Backbone of a prosthetic palm; 400 a year. Datum: wrist plate face and hand axis; x toward the fingers, y toward the thumb, z out of the palm.

- Wrist plate: M3 at (y, z) = (±9, -9), (-1.5, 2.6); 2.5 mm dowels at (3.7, -8.5), (-1.5, -3.2), entering 3.3 mm.
- Finger bar: butts at x = 49.75, with an M4 screw at (-1.7, -2.9). It rests at z = -10.5: M3 at (x, y) = (53, -17), (59, 14.5); 2 mm dowel (53.5, -8).
- Thumb bearing, same level: M3 (49.3, 15.8), 2 mm dowel (49.3, 20.3).
- Circuit board under z = -13.5, from x = 3 to 46, widening from 24 to 46 mm: M2 at (6, 0), (43.5, -17), (43.5, 8). It has live tracks on top, and connectors up to 15.6 mm tall on the little-finger side.
- Motor leads of thumb, index and middle finger, two 0.6 mm wires each: they cross to these connectors between the spine and the board.
- Palm cover: M3 at (20.4, 2.4), z = 9.4.
- Load: 883 N at x = 80, up to 30° off axis.

At 30° the load has 441 N square to the frame, which makes 441 × 71 mm = 31 N·m near the wrist end. A flat plate would be weak there, so a spine 7 mm wide and 13.5 mm high runs from the foot to the finger bar. Its section modulus is 213 mm³, so it sees about 147 MPa; 7075 aluminium yields near 500. The piece is milled in one, so that no joint interrupts the spine.

The foot is 8 mm deep. M3 threads of 5.3 mm and their drill points end inside it. Beside and under the spine the 3 mm base is cut away to rails 3.5 mm wide. The board's connectors stand up through the openings, and the motor leads pass under the spine.

The underside is relieved 0.4 mm over the board and touches it only on three lands, 4.4 mm wide, at the screws. That keeps bare metal off the live tracks. A 5.6 mm post beside the spine rises to the palm cover's screw.

The part in CadQuery (millimetres):

```python
"""Chassis. Here x runs toward the wrist, and the wrist plate's face, the brief's datum, lies at x = PLATE_TOP = -11: the brief's x is -11 - x. y and z are as in the brief."""

import math
import cadquery as cq

KNUCKLES = {"little": (-84.5, -30, 0), "ring": (-90, -12, -1.5), "middle": (-95, 8, -3.5), "index": (-92.8, 30, -1.5)}
FIT = 0.05  # play between machined faces
TIGHT = 0.02  # interference of a press fit
DOWEL_ROOM = 0.3  # under a dowel in a blind hole
PITCHES = {2: 0.4, 2.5: 0.45, 3: 0.5, 4: 0.7, 5: 0.8}
CLEAR = {2: 2.2, 2.5: 2.7, 3: 3.3, 4: 4.3}
BLOCK_L = 20.2
MOUNT_L = 9
PLATE_FACE = -2.3
PLATE_TOP = -11
FRAME_TOP = -10.5
FRAME_LOW = -13.5
FOOT_END, FOOT_TOP, HEEL_TOP, SPINE_Y, SPINE_TOP = -19, -5, 5.8, (-5, 2), 3
FOOT_SCREWS = [(-9, -9), (9, -9), (-1.5, 2.6)]
FOOT_THREAD = 5.3
FOOT_DOWELS, FOOT_DOWEL_D, FOOT_DOWEL_L = [(3.7, -8.5), (-1.5, -3.2)], 2.5, 12  # y, z
BAR_SCREWS = [(-64, -17), (-70, 14.5)]
TIE = (-1.7, -2.9)
TIE_THREAD = 8.4
SUPPORT_SCREW = (-60.3, 15.8)
DOWEL_D = 2
BAR_DOWEL = (-64.5, -8)
SUPPORT_DOWEL = (-60.3, 20.3)
BOARD_SCREWS = [(-17, 0), (-54.5, -17), (-54.5, 8)]
BOARD_OUTLINE = [(-14, -12), (-50, -23), (-57.2, -23), (-57.2, 23), (-50, 23), (-14, 12)]
BOARD_RELIEF, BOARD_LAND = 0.4, 4.4  # the chassis stands back from the board's tracks and vias, and carries it on a land at each screw
PALM_SCREW, POST_D, POST_TOP = (-31.4, 2.4), 5.6, 9.4


def outline(points, z):
    """A closed outline of (x, y) at height z. A third number rounds a corner."""
    spots = [cq.Vector(*p[:2]) for p in points]
    path = cq.Workplane("XY", origin=(0, 0, z))
    for k, (p, here) in enumerate(zip(points, spots)):
        start = here
        if len(p) == 3:
            a, b = (spots[k - 1] - here).normalized(), (spots[(k + 1) % len(spots)] - here).normalized()
            half = a.getAngle(b) / 2
            run, rise = p[2] / math.tan(half), p[2] / math.sin(half) - p[2]
            start = here + a * run
        path = path.lineTo(start.x, start.y) if k else path.moveTo(start.x, start.y)
        if len(p) == 3:
            path = path.threePointArc(here + (a + b).normalized() * rise, here + b * run)
    return path.close()


def beam(x0, x1, z0, z1):
    """A block as wide as the spine."""
    return cq.Workplane("XY").box(x1 - x0, SPINE_Y[1] - SPINE_Y[0], z1 - z0, centered=False).translate((x0, SPINE_Y[0], z0))


def post(z0, z1):
    """The palm screw's post, with its seam on the spine's side."""
    plane = cq.Plane(origin=(*PALM_SCREW, z0), xDir=(0, -1, 0), normal=(0, 0, 1))
    return cq.Workplane(plane).circle(POST_D / 2).extrude(z1 - z0)


def tapped(at, way, d, depth):
    """A blind thread, with the tap drill's hole and point under it."""
    core, below = (d - PITCHES[d]) / 2, depth + 2 * PITCHES[d]
    tool = (
        cq.Workplane("XZ")
        .polyline([(0, 0), (d / 2, 0), (d / 2, depth), (core, depth), (core, below), (0, below + 0.36 * core)])
        .close()
        .revolve(360, (0, 0), (0, 1))
    )
    return cq.Workplane(obj=tool.val().moved(cq.Plane(origin=at, normal=way).location))


def dowel_hole(at, way, d, depth):
    """A blind reamed hole for a dowel that goes in so deep."""
    return cq.Workplane(cq.Plane(origin=at, normal=way)).circle(d / 2).extrude(depth + DOWEL_ROOM)


def edge(x, inset=0):
    return 14 + (PLATE_TOP - x) * 13 / 41 - inset


MOUNTS = [(x + BLOCK_L + FIT, y, z) for x, y, z in KNUCKLES.values()]  # the finger bar's faces, on which the fingers' knuckle blocks seat
SPINE_END = MOUNTS[1][0] + MOUNT_L
FRAME_T = FRAME_TOP - FRAME_LOW

# the frame, with its window and the holes through it
window = outline(
    [(-20, -edge(-20, 3.5), 2.1), (-20, edge(-20, 3.5), 2.1), (-52, edge(-52, 3.5), 2.1), (-52, -edge(-52, 3.5), 2.1)],
    FRAME_LOW,
).extrude(FRAME_T)
frame = (
    outline(
        [(PLATE_TOP, -edge(PLATE_TOP)), (PLATE_TOP, edge(PLATE_TOP)), (-52, edge(-52), 4), (-63.6, edge(-52), 2),
         (-63.6, 18, 2.1), (-73, 18, 2), (-73, 2, 3), (-68.5, -5, 3), (-68.5, -20.6, 2),
         (-55, -20.6, 2.1), (-55, -edge(-52), 1.5), (-52, -edge(-52), 3)],
        FRAME_LOW,
    )
    .extrude(FRAME_T)
    .cut(window)
    .pushPoints([*BAR_SCREWS, SUPPORT_SCREW]).circle(CLEAR[3] / 2).cutBlind(FRAME_T)
    .pushPoints([BAR_DOWEL, SUPPORT_DOWEL]).circle((DOWEL_D - TIGHT) / 2).cutBlind(FRAME_T)
    .pushPoints(BOARD_SCREWS[1:]).circle(1).cutBlind(FRAME_T)
)

# the board's relief, around the lands
near, far, wide = max(BOARD_OUTLINE)[0], min(BOARD_OUTLINE)[0], edge(SPINE_END)
relief = (
    cq.Workplane("XY", origin=(0, 0, FRAME_LOW))
    .moveTo((near + far) / 2, 0)
    .rect(near - far, 2 * wide)
    .extrude(BOARD_RELIEF)
)
for (x, y), end in zip(BOARD_SCREWS, (near, far, far)):
    land = (
        cq.Workplane("XY", origin=(end, y, FRAME_LOW))
        .slot2D(2 * abs(end - x) + BOARD_LAND, BOARD_LAND)
        .extrude(BOARD_RELIEF)
    )
    relief = relief.cut(land)
relief = relief.edges("|Z and (<X or >X)").filter(lambda e: abs(e.Center().y) < wide - 1).fillet(2.1)

# the foot, with the rail that runs on from it
foot = (
    outline(
        [(PLATE_TOP, -edge(PLATE_TOP)), (PLATE_TOP, edge(PLATE_TOP)), (FOOT_END, edge(FOOT_END), 4),
         (FOOT_END, -edge(FOOT_END, 3.5)), (-52, -edge(-52, 3.5)), (-55, -edge(-52, 3.5)),
         (-55, -edge(-52), 1.5), (-52, -edge(-52), 3)],
        FRAME_TOP,
    )
    .extrude(FOOT_TOP - FRAME_TOP)
    .union(beam(SPINE_END, PLATE_TOP, FRAME_TOP, FOOT_TOP))
    .edges("|Z")
    .filter(lambda e: abs(e.Center().x - FOOT_END) < 0.01 and e.Center().y < SPINE_Y[1] + 1)
    .fillet(2.1)
)

# the spine, blended into the palm screw's post
spine = (
    beam(SPINE_END, PLATE_TOP, FRAME_TOP, SPINE_TOP)
    .union(post(FRAME_TOP, SPINE_TOP))
    .edges("|Z")
    .filter(lambda e: abs(e.Center().x - PALM_SCREW[0]) < POST_D)
    .fillet(2.1)
)

part = (
    frame.cut(relief)
    .union(foot)
    .union(spine)
    .union(beam(FOOT_END, PLATE_TOP, SPINE_TOP, HEEL_TOP))
    .union(post(SPINE_TOP, POST_TOP))
)

part = part.cut(tapped((*PALM_SCREW, POST_TOP), (0, 0, -1), 3, 7.5))
for y, z in FOOT_SCREWS:
    part = part.cut(tapped((PLATE_TOP, y, z), (-1, 0, 0), 3, FOOT_THREAD))
for y, z in FOOT_DOWELS:
    part = part.cut(dowel_hole((PLATE_TOP, y, z), (-1, 0, 0), FOOT_DOWEL_D - TIGHT, FOOT_DOWEL_L - PLATE_FACE + PLATE_TOP))
part = part.cut(tapped((SPINE_END, *TIE), (1, 0, 0), 4, TIE_THREAD))
part = part.cut(tapped((*BOARD_SCREWS[0], FRAME_LOW), (0, 0, 1), 2, 4))

result = part
```
